Two status LEDs sit at the back of a server bay, and the technician must see them separately at the front of the drive tray.

In mm, with x from centre, y from the tray face and z from mid-height: the LEDs face forward at y = 167.6, x = -51.5, z = 1.8 and 5.2. The display windows are at x = -47.6, z = ±5.2, with openings 1.5 x 2.6 near y = 0.

Beside the drive there is a pocket from x = -52.1 to -50.8, above z = 0.45. Its 0.8 steel wall has holes of 1.7, countersunk to 2.6 outside, at y = 25, 83 and 148, z = 3.5. A steel cross web at y = 17.4 to 18.2 leaves a gate from z = 0.2 to 7, outward of x = -49.4.

The part sees server air and no load beyond handling. Nothing may stand proud of the outer wall. We need 200,000 a year.

Light has to travel about 166 mm past a drive, in a pocket 1.3 wide. A clear polycarbonate moulding from a polished tool does this without wiring.

Each channel is 1.1 x 2.2, which leaves 0.2 to the drive. Behind the web both run straight. In front they swerve inward by about 4 mm to the windows, and the lower one also drops 7 mm. The swerves use paired arcs with centreline radii above 10 mm in each view, because tight bends leak light.

Four ties join the channels into one piece to handle. They are only 1.7 long, to limit light crossing between the signals; separation at the windows is to be tested.

Three 1.5 pegs enter the steel wall. They are moulded 1.3 long and melted into the countersinks, so they hold the part flush. The gate is at mid-length, away from the optical ends.

CAD program (FreeCAD, mm):

```python
"""Light pipe."""

import math

import FreeCAD as App
import Part
from FreeCAD import Vector

BIG_W = 101.6
SHEET = 0.8
INNER = BIG_W / 2 + 0.2
OUTER = INNER + SHEET
HALF = 13.3
BOX_REAR = 18.2
PIPE_T, PIPE_W, PIPE_Z, PIPE_END = 1.1, 2.2, (5.2, 1.8), 166.5
LIGHT_X, LIGHT_Z, LIGHT_Y = -47.6, PIPE_Z[0], 0.3
PIPE_SWERVE = (5.5, LIGHT_X), (BOX_REAR, -INNER - PIPE_T / 2)  # y and x
PIPE_DROP = (2.5, -LIGHT_Z), (BOX_REAR, PIPE_Z[1])  # y and z of the lower channel
PEG_D, PEG_L, PEG_SEAT, PEGS, PEG_Z = 1.5, 1.3, (1.7, 2.6, 90), (25, 83, 148), sum(PIPE_Z) / 2
TIE_L = 1.7  # short, to limit the light that crosses to the other channel


def swerve(u_axis, v_axis, start, end, first, last, width):
    """A band that runs along u from first to last, and swerves in two arcs between start and end."""
    (u0, v0), (u1, v1) = start, end
    half = width / 2
    slope = 2 * math.atan2(v1 - v0, u1 - u0)  # at the middle, where the arcs meet
    radius = (u1 - u0) / 2 / math.sin(slope)

    def point(u, v):
        return u_axis * u + v_axis * v

    def border(offset):
        r0, r1 = radius - offset, radius + offset
        a = point(u0, v0 + offset)
        b = point(u0 + r0 * math.sin(slope / 2), v0 + radius - r0 * math.cos(slope / 2))
        c = point(u0 + r0 * math.sin(slope), v0 + radius - r0 * math.cos(slope))
        d = point(u1 - r1 * math.sin(slope / 2), v1 - radius + r1 * math.cos(slope / 2))
        e = point(u1, v1 + offset)
        return [
            Part.LineSegment(point(first, v0 + offset), a).toShape(),
            Part.Arc(a, b, c).toShape(),
            Part.Arc(c, d, e).toShape(),
            Part.LineSegment(e, point(last, v1 + offset)).toShape(),
        ]

    near = Part.LineSegment(point(first, v0 - half), point(first, v0 + half)).toShape()
    far = Part.LineSegment(point(last, v1 + half), point(last, v1 - half)).toShape()
    return Part.Face(Part.Wire([*border(half), far, *reversed(border(-half)), near]))


staked = True

hole, mouth, _ = PEG_SEAT
sink = (mouth - hole) / 2
depth = OUTER + PIPE_T
X, Y, Z = Vector(1, 0, 0), Vector(0, 1, 0), Vector(0, 0, 1)

upper = Part.makeBox(
    depth, PIPE_END - LIGHT_Y, PIPE_W, Vector(-depth, LIGHT_Y, PIPE_Z[0] - PIPE_W / 2)
)
lower = swerve(Y, Z, *PIPE_DROP, LIGHT_Y, PIPE_END, PIPE_W).extrude(X * -depth)
ties = [
    Part.makeBox(depth, TIE_L, PIPE_Z[0] - PIPE_Z[1], Vector(-depth, y - TIE_L / 2, PIPE_Z[1]))
    for y in (*PEGS, PIPE_END - 8)
]
side = swerve(Y, X, *PIPE_SWERVE, LIGHT_Y, PIPE_END, PIPE_T)
side = side.translated(Z * -HALF).extrude(Z * (2 * HALF))
pipe = upper.multiFuse([lower, *ties]).removeSplitter().common(side)

# Pegs, heat-staked flush into the rail's countersinks
seat = -INNER - PIPE_T
for y in PEGS:
    peg = Part.makeCylinder(
        PEG_D / 2, SHEET if staked else PEG_L, Vector(seat, y, PEG_Z), Vector(-1, 0, 0)
    )
    pipe = pipe.fuse(peg)
    if staked:
        head = Part.makeCone(
            hole / 2, mouth / 2, sink, Vector(seat - SHEET + sink, y, PEG_Z), Vector(-1, 0, 0)
        )
        pipe = pipe.fuse(head)

result = pipe.removeSplitter()
Part.show(result)
```
